- Floor and both ends of the watertight equipment tub of a tracked carrier. 60 a year.
- Datum: x forward from the rear sprocket axis, z up from the ground.
- It closes the gap between two side walls, 664 mm apart, up to a bed floor whose underside is at z = 667.
- Room: x from -290 to 1,730. Nothing of it below z = 380. Three tubes cross this room from side to side: 70 mm round at x = 0, z = 500; 50 mm square at x = 848, z = 425; 42.4 mm round at x = 1,670, z = 612.
- Equipment needs a flat floor from x = 45 to 1,445, and weighs about 70 kg.
- Four air grilles, two at each end: necks 124 mm square, M4 screws on a 140 mm square. Rain must not run in, and 400 mm of water must stay out.
- At the tail: three fittings with M20 necks, and a tow plate 60 × 15 mm that passes through towards the sprocket axis at z = 500.
- An M20 drain near the rear. Its plug screws into a separate tapped boss, 50 mm across and 15 mm thick, which is welded under the floor around a clearance hole.
- Mud, stones and spray from below.

The tub must keep water out, so floor and ends are one sheet with two bends; no seam crosses the bottom. It is 3 mm S235, laser-cut and bent to a 3 mm inside radius.

The flat runs from x = -70 to 1,520 at z = 385, which holds all the equipment. Both ends rise at about 70 degrees and lean outward, so the grilles face slightly down and shed rain. The ends are cut square to the sheet, so their inner edge meets the bed floor at z = 667 and the outer edge stays 1 mm lower, which opens the joint to the weld.

The grille cut-outs are 125 mm square, centred 165 mm up each slope. Their lower edges lie about 480 mm above the ground, clear of the wading depth. Their screws go into M4 threads in the sheet, which saves sixteen nuts inside the tub.

The tail has three 20.5 mm holes for the fittings and a 60.3 × 15.3 mm slot for the tow plate. The drain hole is in the flat, at x = -20.

The part in build123d (millimetres):

```python
"""Belly."""

from build123d import *

HULL = 3
HEAVY = 15
BEND_R = 3
WELD_PLAY = 0.3  # a cut hole over what is welded into it
CLEAR = {3: 3.2, 4: 4.5, 6: 6.6, 8: 9, 10: 11, 12: 13, 16: 17, 20: 20.5}
PANEL_THREAD = 20
DRIVE = (0, 500)
TOW_EYE_W = 60
TUB_HALF = 335
BELLY_Z = 385
BED_Z = 670
TUB_IN, FLOOR_Z = TUB_HALF - HULL, BELLY_Z + HULL
BELLY = [(-170, BED_Z - HULL - 1), (-70, BELLY_Z), (1520, BELLY_Z), (1620, BED_Z - HULL - 1)]
BILGE = (-20, 0)
GRILLE_HOLE = 125
GRILLE_SCREWS = 140
GRILLE_UP = 165
GRILLE_Y = 205
UP = (Align.CENTER, Align.CENTER, Align.MIN)
CUT = Mode.SUBTRACT


def xy(p):
    return p.real, p.imag


def slope(p, q):
    """The plane across the vehicle through two points (x, z): x runs from p to q, z points to the left of that way."""
    dx, dz = q[0] - p[0], q[1] - p[1]
    return Plane((p[0], 0, p[1]), x_dir=(dx, 0, dz), z_dir=(-dz, 0, dx))


def square(side_x, side_y=None):
    return [(i * side_x / 2, j * (side_y or side_x) / 2) for i in (-1, 1) for j in (-1, 1)]


TUB_BACK = slope(BELLY[1], BELLY[0])  # x runs up the slope, z points out of the tub
TUB_FRONT = Plane(slope(BELLY[2], BELLY[3]).location * Rot(180, 0, 0))
GRILLES = [plane.location * Pos(GRILLE_UP, s * GRILLE_Y) for plane in (TUB_BACK, TUB_FRONT) for s in (-1, 1)]
TOW_ROOT = TUB_BACK.to_local_coords(Vector(DRIVE[0], 0, DRIVE[1]))
BACK_HOLES = [(215, -80), (215, 80), (235, 0)]  # isolator, charging socket and brake release


def disc(d, z0, z1, mode=Mode.ADD):
    with Locations((0, 0, z0)):
        Cylinder(d / 2, z1 - z0, align=UP, mode=mode)


def corners(sketch, *points):
    return [sketch.vertices().sort_by_distance((*p, 0))[0] for p in points]


def bent_section(plane, path, t, r=BEND_R):
    """The section of a sheet that is bent along path; the metal lies to the left of it."""
    points = [complex(*p) for p in path]
    ways = [(q - p) / abs(q - p) for p, q in zip(points, points[1:])]
    pairs = list(zip(ways[:1] + ways, ways + ways[-1:]))
    left = [p + 1j * t * (u + v) / (1 + (v / u).real) for p, (u, v) in zip(points, pairs)]
    with BuildSketch(plane) as section:
        Polygon(*map(xy, points + left[::-1]), align=None)
        for p, q, (u, v) in list(zip(points, left, pairs))[1:-1]:
            outer, inner = (p, q) if (v / u).imag > 0 else (q, p)
            fillet(corners(section, xy(outer)), r + t)
            fillet(corners(section, xy(inner)), r)
    return section.sketch


with BuildPart() as belly:
    extrude(bent_section(Plane.XZ, BELLY, HULL), TUB_IN, both=True)
    with BuildSketch(TUB_BACK):
        with Locations(*BACK_HOLES):
            Circle(CLEAR[PANEL_THREAD] / 2)
        with Locations((TOW_ROOT.X, 0)):
            Rectangle(TOW_EYE_W + WELD_PLAY, HEAVY + WELD_PLAY)
    extrude(amount=-HULL, mode=CUT)
    with BuildSketch(*GRILLES):
        RectangleRounded(GRILLE_HOLE, GRILLE_HOLE, 6)
        with Locations(*square(GRILLE_SCREWS)):
            Circle(4 / 2)
    extrude(amount=-HULL, mode=CUT)
    with Locations(BILGE):
        disc(CLEAR[PANEL_THREAD], BELLY_Z, FLOOR_Z, CUT)

result = belly.part
```
